Inside a round plastic hull, 234 mm in bore at its narrowest, a carrier holds the battery and hangs from the rear door, with which it is drawn out. Heights are from the hull's axis, lengths from the battery's middle.
- Battery: 384 x 166 x 94 mm, 13 kg, with 2 mm foam below and beside it, a 20 mm stop and 1 mm of play at each end, and two 25 mm belts at ±145 mm.
- Two runners meet the underside at -75.5 mm; M4 screws at 35 mm each side, ±203 mm along.
- Electronics shelf: 214 x 426 mm, underside at +40 mm, M4 screws 99 mm each side, at -200, -80, 40, 160 and 200 mm along.
- Door: inner face at 246 mm. Two angles on it offer faces 87.5 mm each side, with M4 holes 18 and 32 mm from the door, at -34 and +26 mm.
- Leads must reach connectors as low as -102 mm in the last 30 mm before the door.
- Motor drivers on the shelf must lose their heat to the door.
- Drawn out, 19 kg hangs from the door.
- 2 a year.

Heat has to travel from shelf to door, and 19 kg has to hang from one end, so I want continuous aluminium walls. A folded hat section in 2.5 mm 5052 gives both from one laser-cut blank with four bends. The shelf, screwed to its outward flanges, closes it to a stiff box.

The inside is 170 mm wide: battery plus foam. The floor is 426 mm long, which is the battery, two stops and the play. Beyond it only the walls, with their flanges, run on as cheeks, to 1 mm short of the door. They are cut away below -45 mm, so the leads can drop to the lowest connectors.

Those cheeks are the weak section. The load is 19 x 9.81 x 0.25 = 47 N m; two walls of 2.5 x 85 mm have 6,000 mm³, so they see about 8 MPa. Four 4.5 mm holes in each cheek take the angle's screws.

Slots of 28 x 3 mm just above the battery let the belts pass through the walls and round the floor. All holes are cut with the blank, before folding.

CAD program (CadQuery, mm):

```python
"""Battery tray."""

import math
import cadquery as cq

CROSS_R = 3
CLEAR = {3: 3.4, 4: 4.5, 5: 5.5, 6: 6.6, 8: 9}  # clearance holes, ISO 273
HULL_L = 500
DOOR_SPIGOT = 4
DOOR_INSIDE = HULL_L / 2 - DOOR_SPIGOT
BATTERY_L = 384
BATTERY_H = 94
PAD_T = 2
TRAY_T, TRAY_R, TRAY_W, TRAY_FLOOR, TRAY_TOP, TRAY_SPAN = 2.5, 3, 170, -73, 40, 214
STOP_W = 20
BATTERY_PLAY = 1
TRAY_L = BATTERY_L + 2 * (BATTERY_PLAY + STOP_W)
CHASSIS_END, CHEEK_LOW = DOOR_INSIDE - 1, -45   # the tray's walls run on to the door as cheeks
TRAY_SCREWS = [(s * 99, y) for s in (-1, 1) for y in (-200, -80, 40, 160, 200)]
BELT_W = 25
BELT_Y = (-145, 145)
SKID_X = 35
DOOR_ANGLE_Z = -4
DOOR_ANGLE_PITCH = 30
CHEEK_HOLES = (18, 32)
SIDES = (-1, 1)


def corners(body, *points):
    return body.edges("|Y").filter(
        lambda e: any(math.dist((abs(e.Center().x), e.Center().z), p) < 0.01 for p in points)
    )


STOP_Y = [s * (TRAY_L - STOP_W) / 2 for s in SIDES]
BATTERY_TOP = TRAY_FLOOR + PAD_T + BATTERY_H
BELT_SLOT = (BELT_W + 3, 3)
CHEEK_SCREWS = [(DOOR_INSIDE - u, DOOR_ANGLE_Z + t * DOOR_ANGLE_PITCH) for u in CHEEK_HOLES for t in SIDES]

w, t = TRAY_W / 2, TRAY_T
half = [(w, TRAY_FLOOR), (w, TRAY_TOP), (TRAY_SPAN / 2, TRAY_TOP), (TRAY_SPAN / 2, TRAY_TOP - t), (w + t, TRAY_TOP - t), (w + t, TRAY_FLOOR - t)]
piece = (
    cq.Workplane("XZ", origin=(0, CHASSIS_END, 0))
    .polyline(half + [(-x, z) for x, z in reversed(half)])
    .close()
    .extrude(CHASSIS_END + TRAY_L / 2)
)
piece = corners(piece, half[0], half[4]).fillet(TRAY_R)
piece = corners(piece, half[1], half[5]).fillet(TRAY_R + t)

belt_slots = (
    cq.Workplane("YZ")
    .pushPoints([(y, BATTERY_TOP + BELT_SLOT[1] / 2) for y in BELT_Y])
    .slot2D(*BELT_SLOT)
    .extrude(w + t, both=True)
)
cheek_holes = (
    cq.Workplane("YZ")
    .pushPoints(CHEEK_SCREWS)
    .circle(CLEAR[4] / 2)
    .extrude(w + t, both=True)
)
cheek_gap = (
    cq.Workplane("XY")
    .box(2 * (w + t), TRAY_W, TRAY_W)
    .edges("|X")
    .fillet(CROSS_R)
    .translate((0, TRAY_L / 2 + TRAY_W / 2, CHEEK_LOW - TRAY_W / 2))
)
piece = piece.cut(belt_slots).cut(cheek_holes).cut(cheek_gap)

result = (
    piece.copyWorkplane(cq.Workplane("XY", origin=(0, 0, TRAY_TOP)))
    .pushPoints(TRAY_SCREWS + [(s * SKID_X, y) for s in SIDES for y in STOP_Y])
    .hole(CLEAR[4])
)
```
